This part joins a clutch behind the left calf to two ankle hinges. Datum: middle of the ankle axis, x rearward, z up. Over its padding the leg is 41 mm from the middle at each side at ankle height and 59 mm at z = 360. Its back is at x = 88 at z = 340.

The hinge leaves have seats 47.3 and 47.7 mm from the middle, leaning out 2.8°, with M4 screws at z = 18.2 and 27.7. The clutch's M6 sleeve nut, 7.5 mm across, passes through at the back at z = 340. A shin guard takes two sleeve nuts, 6.5 mm across, on the inner side at z = 188 and 315.

In each stride the clutch is pulled down with 200 N, 20 mm behind the leg's padding. A stiff cover will be glued outside whatever runs round the calf, to take the twist. Keep below z = 400. Ten a year, each fitted to a cast.

Each side carries 100 N in compression over about 300 mm. A flat strip of 1 mm aluminium, 37 mm wide, would buckle at roughly π²EI/L² = 24 N. Thicker sheet costs mass everywhere, so I keep 1 mm 7075-T6 and roll a rib 5.25 mm high up each strut, which makes it over thirty times as stiff.

The rib's flanks turn 38° at an inside radius of 10 mm, gentle enough for this hard temper. Its crown has a flat 9 mm wide, where the hinge leaf and the shin guard's nuts seat. The rib's hollow also gives the leaf its room outside the padding.

One band, from z = 314 to 357, joins the struts behind the calf, with a flat at the back for the clutch. Corners of 14 mm radius lead from band to strut. The blank is laser-cut, rolled to the cast, drilled, polished at the edges and painted. Ten fitted pieces a year justify no press tool.

The part in build123d (millimetres):

```python
"""Left shank frame."""

import functools
import math
from build123d import *

OUTER, INNER = -1, 1  # sides of the left leg
CALF = ((0, 120, 41.1, {OUTER: 0, INNER: 0}), (360, 86, 59, {OUTER: 5, INNER: -6}))  # z, back (the band's slope carried on down), half width, middle of each strut
SIDE_HALF, BACK_HALF = 20, 7  # the calf is flat under the struts and under the clutch
FRAME_T, ROLL_R, RIB_HALF, RIB_ANGLE, RIB_FLANK = 1, 10, 18.5, 38, 1.3  # a rib is rolled up the middle of each strut
RIB_RUN = (2 * ROLL_R + FRAME_T) * math.sin(math.radians(RIB_ANGLE)) + RIB_FLANK * math.cos(math.radians(RIB_ANGLE))
RIB_H = (2 * ROLL_R + FRAME_T) * (1 - math.cos(math.radians(RIB_ANGLE))) + RIB_FLANK * math.sin(math.radians(RIB_ANGLE))
BAND_LOW, BAND_TOP, BAND_END, BAND_SIDE = 314, 357, 110, 40
STRUT_FOOT, STRUT_HALF, CORNER_R, BAND_CORNER_R = 13, 18.5, 7, 14
STRUT_FRONT = {OUTER: [(-STRUT_HALF, STRUT_FOOT), (-16.5, 170), (-14, 290), (-9, 330), (2, 352), (16, BAND_TOP)],
               INNER: [(-STRUT_HALF, STRUT_FOOT), (-21.5, 170), (-24, 290), (-22, 330), (-12, 351), (7, BAND_TOP)]}
STRUT_REAR = {OUTER: [(STRUT_HALF, STRUT_FOOT), (21, 150), (24, BAND_LOW)], INNER: [(STRUT_HALF, STRUT_FOOT), (16, 150), (13.5, BAND_LOW)]}
MOUNT_Z, SPACER = 340, (12, 8.2, 12)  # the clutch's screw clamps it to the band through a metal sleeve: across, bore, long
SHELL_TOP = 339
SHELL_SCREWS = (315, 188)  # heights on the inner strut's rib
UPPER_HOLES = (18.5, 28)
HINGE_CLEAR = 4.2
SLEEVE_NUT = {5: (6.5, 4, 13, 9), 6: (7.5, 8, 16, 11)}  # barrel, its length, flange, across the flange's flats
NUT_PLAY = 0.4
BARREL_HOLE = SLEEVE_NUT[5][0] + NUT_PLAY


def polar(r, angle):
    return (r * math.cos(math.radians(angle)), r * math.sin(math.radians(angle)))


def post(plane, d, z0, z1):
    """A round boss or hole along a plane's normal."""
    return Solid.make_cylinder(d / 2, z1 - z0, plane.offset(z0))


def on_oval(a, b, bearing, out=0.0):
    """The point of an ellipse that faces along bearing, moved out."""
    c, s = polar(1, bearing)
    reach = math.hypot(a * c, b * s)
    return (a * a / reach + out) * c, (b * b / reach + out) * s


def ruled(ends, axis, at):
    """The point of the line through two ends that lies so far along an axis."""
    return ends[0] + (ends[1] - ends[0]) * ((at - ends[0].dot(axis.direction)) / (ends[1] - ends[0]).dot(axis.direction))


def side_of(bearing):
    return INNER if math.sin(math.radians(bearing)) > 0 else OUTER


def turn_of(bearing):
    return abs((bearing + 180) % 360 - 180)


def calf_skin(bearing, z, out=0.0):
    """The calf: a quarter of an ellipse between the flat at its back and that at each side; on the flats a degree of bearing is a millimetre."""
    side, turn = side_of(bearing), turn_of(bearing)
    facing = 90 * min(max(turn - BACK_HALF, 0) / (90 - SIDE_HALF - BACK_HALF), 1)
    ends = []
    for height, back, half, middles in CALF:
        x, y = on_oval(back - middles[side] - SIDE_HALF, half - BACK_HALF, facing, out)
        ends.append(Vector(middles[side] + x + min(90 - turn, SIDE_HALF), side * (y + min(turn, BACK_HALF)), height))
    return ruled(ends, Axis.Z, z)


def rib_seat(side, z, out=0.0):
    """The plane inside the top of a strut's rib, moved out."""
    return seat(calf_skin, 90 * side, z, out=RIB_H + out)


def arc_of(skin, bearings, at):
    """Part of a skin's section."""
    return Edge.make_spline([skin(bearing, at) for bearing in bearings], parameters=list(range(len(bearings))))


def rolled(section, ends, room):
    """What the room takes out of the ruled faces between a section's edges at two ends."""
    return [face for a, b in zip(*map(section, ends)) for face in (Face.make_surface_from_curves(a, b) & room).faces()]


def seat(skin, bearing, z, out=0.0, rise=0):
    """A plane that lies on a skin and looks outward; its x runs round the leg, turned up by rise."""
    around = skin(bearing + 1, z) - skin(bearing - 1, z)
    normal = around.cross(skin(bearing, z + 1) - skin(bearing, z - 1)).normalized()
    return Plane(skin(bearing, z) + normal * out, x_dir=around.rotate(Axis((0, 0, 0), normal), rise), z_dir=normal)


def both_sides(outline):
    """The room within a side outline that differs between the leg's outer and inner side."""
    with BuildPart() as room:
        for side in (OUTER, INNER):
            extrude(outline(side), amount=90, dir=(0, side, 0))
    return room.part


SHELL_SEATS = [rib_seat(INNER, z, FRAME_T) for z in SHELL_SCREWS]  # where shell and inner strut meet
MOUNT_GRIP = FRAME_T + SPACER[2]
MOUNT_PLANE = seat(calf_skin, 0, MOUNT_Z, out=MOUNT_GRIP)  # where the clutch bears on the metal sleeve, parallel to the band


def strut_outline(side, grow=0.0, behind=0.0):
    """One side of the shank frame: a strut and half of the calf band."""
    front = [(x - grow, z + (grow if z > SHELL_TOP else -grow if z == STRUT_FOOT else 0)) for x, z in STRUT_FRONT[side]]
    rear = [(x + behind, z - (grow if z in (STRUT_FOOT, BAND_LOW) else 0)) for x, z in STRUT_REAR[side]]
    with BuildSketch(Plane.XZ) as outline:
        with BuildLine():
            Spline(front, tangents=((0, 1), (1, 0)))
            Polyline(front[-1], (BAND_END, BAND_TOP + grow), (BAND_END, BAND_LOW - grow), rear[-1])
            ThreePointArc(*rear)
            Line(rear[0], front[0])
        make_face()
        fillet([v for v in outline.vertices() if v.X < BAND_SIDE and abs(v.Y - rear[-1][1]) < 1e-3], BAND_CORNER_R - grow)
        fillet(outline.vertices().group_by(Axis.Y)[0], CORNER_R)
    return outline.sketch


STRUT_SCREWS = [Plane((0, plane.origin.Y, plane.origin.Z), x_dir=plane.x_dir, z_dir=plane.z_dir) for plane in (rib_seat(side, z, FRAME_T) for side in (OUTER, INNER) for z in UPPER_HOLES)]


def frame_holes():
    """Each as a plane on the sheet's outside and a diameter."""
    return [*[(plane, HINGE_CLEAR) for plane in STRUT_SCREWS], *[(plane, BARREL_HOLE) for plane in SHELL_SEATS], (MOUNT_PLANE.offset(-SPACER[2]), SLEEVE_NUT[6][0] + NUT_PLAY)]


def rib_line(out=0.0):
    """Inside a strut, or so far out from there, from the calf's flat behind it to the front: (across, out from the calf)."""
    foot, crown = ROLL_R + FRAME_T - out, ROLL_R + out
    with BuildLine() as rib:
        at, heading = Line((-SIDE_HALF, out), (-RIB_HALF, out)) @ 1, Vector(1, 0)
        for radius, turn, flat in ((foot, 1, RIB_FLANK), (crown, -1, 2 * (RIB_HALF - RIB_RUN)), (crown, -1, RIB_FLANK), (foot, 1, SIDE_HALF)):
            roll = JernArc(at, heading, radius, turn * RIB_ANGLE)
            heading = roll % 1
            at = Line(roll @ 1, roll @ 1 + heading * flat) @ 1
    return rib.edges()


def rib_plane(side, z):
    """Across a strut: x forward, y out from the calf."""
    flat = seat(calf_skin, 90 * side, z)
    return Plane(flat.origin, x_dir=(-1, 0, 0), z_dir=Vector(-1, 0, 0).cross(flat.z_dir))


def band_section(z, out=0.0):
    """The flat at the back, and the quarter on each side of it."""
    quarters = [arc_of(functools.partial(calf_skin, out=out), [side * bearing for bearing in range(BACK_HALF, 91 - SIDE_HALF, 3)], z) for side in (OUTER, INNER)]
    return [Edge.make_line(*[quarter @ 0 for quarter in quarters]), *quarters]


def frame_section(z):
    return band_section(z) + [rib_plane(side, z) * edge for side in (OUTER, INNER) for edge in rib_line()]


@functools.cache
def shank_frame_face():
    return Shell(rolled(frame_section, (0, 375), both_sides(strut_outline)))


@functools.cache
def make_left_shank_frame():
    with BuildPart() as frame:
        add(Solid.thicken(shank_frame_face(), FRAME_T))
        add([post(plane, d, -2 * FRAME_T, 1) for plane, d in frame_holes()], mode=Mode.SUBTRACT)
    return frame.part


result = make_left_shank_frame()
```
